A gear motor lies against the inside of a tracked mower's 3 mm side wall, held by bolts that go in from outside, and this piece reinforces the wall's outer face under the bolts. From the output shaft's axis, the flange has a 50 mm pilot and four M8 bolts on a 72 mm circle, at 45° to the horizontal. Two upright gussets on the wall face each other 70.5 mm ahead of the axis and 53.5 mm behind it, and end 37 mm above it. The sprocket loads the shaft with 1,200 N, mostly downward, 89 mm outside the motor's flange. The track's edge runs 23 mm outside the wall, and bolt heads with washers need 8 mm of that. Make 1,200 a year, for outdoor use.

The load's moment is 1,200 N × 89 mm = 107 N·m. The bolts stand in two rows 51 mm apart, so each bolt of the loaded row pulls with about 1,050 N. A 3 mm wall alone would flex round the holes.

The plate is 4 mm S235, which makes the clamped joint 7 mm thick. It fills the 124 mm between the gussets, so its ends can be welded to them and the bolt forces go into upright ribs instead of thin sheet. It reaches from 50 mm below the axis to 44 mm above it, which leaves metal round all four washers.

With the bolt heads it takes 12 of the 23 mm beside the track.

A laser cuts the outline, the 50.5 mm pilot hole and the four 9 mm bolt holes in one pass, so the holes keep their pitch. There are no bends or threads.

The model, in CadQuery:

```python
"""Drive plate. The output shaft's axis is at x = 168, y = 300; x runs aft and y up."""

import math
import cadquery as cq

CLEAR = {3: 3.4, 4: 4.5, 5: 5.5, 6: 6.6, 8: 9, 10: 11, 12: 13}  # clearance holes
STUB_START = 224
GUSSET_Y = (-222, 95, STUB_START)
GUSSET_T = 5
DRIVE_PLATE_T, DRIVE_PLATE_Z = 4, (250, 344)
DRIVE_Y = 168
DRIVE_Z = 300
NOSE_D, FLANGE_PCD = 50, 72  # the gear motor's pilot and bolt circle


def polar(r, angle, about=(0, 0)):
    return about[0] + r * math.cos(math.radians(angle)), about[1] + r * math.sin(math.radians(angle))


FLANGE_BOLTS = [polar(FLANGE_PCD / 2, 45 + 90 * k, (DRIVE_Y, DRIVE_Z)) for k in range(4)]


def gearbox_holes():
    return (
        cq.Workplane("XY")
        .pushPoints([(DRIVE_Y, DRIVE_Z)])
        .circle(NOSE_D / 2 + 0.25)
        .extrude(DRIVE_PLATE_T)
        .pushPoints(FLANGE_BOLTS)
        .circle(CLEAR[8] / 2)
        .extrude(DRIVE_PLATE_T)
    )


front, rear, (low, high) = GUSSET_Y[1] + GUSSET_T / 2, GUSSET_Y[2] - GUSSET_T / 2, DRIVE_PLATE_Z
plate = (
    cq.Workplane("XY")
    .box(rear - front, high - low, DRIVE_PLATE_T, centered=False)
    .translate((front, low, 0))
    .edges("|Z")
    .fillet(3)
    .cut(gearbox_holes())
)

result = plate
```
